A welded yoke of aluminium 6061-T6 tube holds two ultrasonic heads. Where its first leg meets the cross tube, the corner needs a diagonal strut.

Datum: the crossing of the two tubes' axes.

- Leg: 139.7 mm diameter, runs straight down.
- Cross tube: 158.75 mm diameter, runs level.
- The strut lies at 45° in their common plane. Its axis meets each tube's axis 298 mm from the datum.
- Another strut, 76.2 mm in diameter and at 45° too, comes from the far side and meets the cross tube's axis 286 mm from the datum. Leave room for a torch between the two.
- Worst load: a 500 N knock on the far head, 1,478 mm below the cross tube. It bends the corner with 740 Nm.
- The yoke hangs on a robot's wrist, so weight counts. It is wet all day.
- An 8 mm hole in the cross tube vents the strut.
- 20 a year.

The strut works 298 / √2 = 211 mm from the corner, so 740 Nm puts 740 / 0.211 = 3,500 N into it. A tube of 76.2 × 3.175 mm has 728 mm² and sees 5 MPa. Strength doesn't set its size. The diameter does: it spreads the force over about half the width of the tubes it joins, whose walls would dent under a thin bar.

6061-T6 is light and welds well to aluminium tube. The piece is sawn square at 282 mm, then a saddle is milled into each end, one for the leg and one for the cross tube. Both have 0.1 mm of gap, so the strut drops into the jig and the weld still bridges it. The saw cut trims the saddles' thin points, which would burn away in welding.

At the cross tube about 39 mm stay free beside the other strut.

The part in OpenSCAD (millimetres):

```openscad
// Inner brace.

$fn = 192;

eps = 0.1;

CROSS_D = 158.75;
LEG_X = 148;  // place along the cross tube, from the robot's flange like BRACE_APEX
LEG_D = 139.7;
COPE_GAP = 0.1;
BRACE_D = 76.2;
BRACE_WALL = 3.175;
BRACE_APEX = 446;

// A brace lies along z, from the leg's axis to the cross tube's
leg_cope_d = LEG_D + 2 * COPE_GAP;
cross_cope_d = CROSS_D + 2 * COPE_GAP;
cross_z = abs(BRACE_APEX - LEG_X) * sqrt(2);

brace_low = round(leg_cope_d / sqrt(2) - BRACE_D / 2 + 2);
brace_high = round(cross_z - cross_cope_d / sqrt(2) + BRACE_D / 2 - 2);

module tube(d, wall, low, high) {
    translate([0, 0, low])
        difference() {
            cylinder(d = d, h = high - low);
            translate([0, 0, -eps])
                cylinder(d = d - 2 * wall, h = high - low + 2 * eps);
        }
}

module cope(z, angle, d) {
    translate([0, 0, z])
        rotate([0, angle, 0])
            cylinder(d = d, h = 600, center = true);
}

module brace() {
    difference() {
        tube(BRACE_D, BRACE_WALL, brace_low, brace_high);
        cope(0, 45, leg_cope_d);
        cope(cross_z, 135, cross_cope_d);
    }
}

brace();
```
